This shaft carries the rotor of a frameless motor in a robot's shoulder and drives the reducer. A separate tube of 22 mm, which turns only slowly, runs through its whole length and must not be touched. We build 300 a year.

Measured from the face of the reducer's input:

- Forward: a 32 mm bore, 15 mm deep, with a keyway for a 3 × 10 mm key. The input's face is 40 mm across and takes the axial push.
- 9 to 43 mm back: rotor sleeve, 51 mm bore, bonded on.
- 50 to 57 mm back: ball bearing, 35 mm bore, pressed on. A spring pushes it and the shaft toward the reducer with 60 N.
- 60 to 86 mm back: brake hub, 32 mm bore, the same key.
- 86 to 105 mm back: encoder ring, 30 mm bore, held by a set screw.

Peak torque is 8 N m, speed 3000 rpm. Rotor, bearing, brake and encoder must all go on from the rear.

Everything goes on from the rear, so the diameters step down that way: 51, 38, 35, 32 and 30 mm. A collar of 55 mm in front of the rotor stops it at 9 mm, and the 38 mm step behind the rotor stops the bearing at 50 mm. Another 38 mm shoulder rests on the reducer's input face and takes the spring's push.

The bore is 24 mm, which leaves 1 mm round the tube. Under the keyways, 1.8 mm deep, 2.2 mm of wall remains. Torque is no problem: 8 N m gives about 2 MPa in the 32 mm section, and each key carries 8 / 0.016 = 500 N at most.

C45 bar, turned, suits the volume and holds the keys. Fits follow the jobs: 0.04 mm of play under the bonded rotor, 0.01 mm of press at the bearing, and 0.02 mm of play where reducer, brake and encoder slide on. The shaft is 119 mm long.

CAD program (FreeCAD, mm):

```python
"""Shoulder rotor shaft."""

import FreeCAD as App
import Part
from FreeCAD import Vector

LEAD_IN, FIT = 0.5, 0.04  # chamfer on seats; play of a pilot or of a bonded seat
KEY_2 = (3, 10, 1.8)  # width, length, depth

# The hollow drive of axis 2
STACK = 30
ROTOR_BORE = 51
CAN_EXTRA = 30
CAN = STACK + CAN_EXTRA
STACK_AT = 11
SHAFT_BORE, PLUG_D, PLUG_LONG, INPUT_D, SHAFT_BEARING = 24, 32, 14, 40, (35, 47, 7)
BRAKE = (76, 26)
ENCODER_BORE = 30
ENCODER_HUB = (38, 19)


def lathe(outline):
    """A body of revolution about the z axis, from the corners of its half section."""
    face = Part.Face(Part.makePolygon(outline + outline[:1]))
    return face.revolve(Vector(0, 0, 0), Vector(0, 0, 1), 360)


def steps(outside, inside, edge=LEAD_IN):
    """The half section of a turned piece from rows (diameter, from, to), with its outer corners broken."""
    chain = lambda rows: [Vector(d / 2, 0, z) for d, z0, z1 in rows for z in (z0, z1)]
    points = chain(outside) + chain(inside)[::-1]
    outline = []
    for before, point, after in zip(points[-1:] + points, points, points[1:] + points[:1]):
        a, b = point - before, after - point
        size = min(edge, 0.35 * a.Length, 0.35 * b.Length)
        if a.cross(b).y < 0 and size > 0.15:
            outline += [point - a * (size / a.Length), point + b * (size / b.Length)]
        else:
            outline.append(point)
    return outline


def shaft_section():
    end, rotor = -CAN, -STACK_AT - STACK - 2
    rows = [
        (ENCODER_BORE - 0.02, end - BRAKE[1] - ENCODER_HUB[1], end - BRAKE[1]),
        (PLUG_D - 0.02, end - BRAKE[1], end),
        (SHAFT_BEARING[0] + 0.01, end, end + 10),
        (INPUT_D - 2, end + 10, rotor),
        (ROTOR_BORE - FIT, rotor, 2 - STACK_AT),
        (ROTOR_BORE + 4, 2 - STACK_AT, -2),
        (INPUT_D - 2, -2, 0),
        (PLUG_D - 0.02, 0, PLUG_LONG),
    ]
    return steps(rows, [(SHAFT_BORE, rows[0][1], PLUG_LONG)])


def shaft_keys():
    """The middles of the keys for the reducer and the brake."""
    return PLUG_LONG / 2, -CAN - BRAKE[1] / 2


def keyway(d, z, key):
    """The cutter of a keyway that faces +x, from its floor outwards."""
    width, length, depth = key
    x, r = d / 2 - depth, width / 2
    low, high = z - length / 2 + r, z + length / 2 - r
    a, b = Vector(x, -r, low), Vector(x, -r, high)
    c, e = Vector(x, r, high), Vector(x, r, low)
    slot = Part.Wire([
        Part.LineSegment(a, b).toShape(),
        Part.Arc(b, Vector(x, 0, high + r), c).toShape(),
        Part.LineSegment(c, e).toShape(),
        Part.Arc(e, Vector(x, 0, low - r), a).toShape(),
    ])
    return Part.Face(slot).extrude(Vector(width, 0, 0))


shaft = lathe(shaft_section())
for z in shaft_keys():
    shaft = shaft.cut(keyway(PLUG_D, z, KEY_2))

result = shaft
Part.show(result)
```
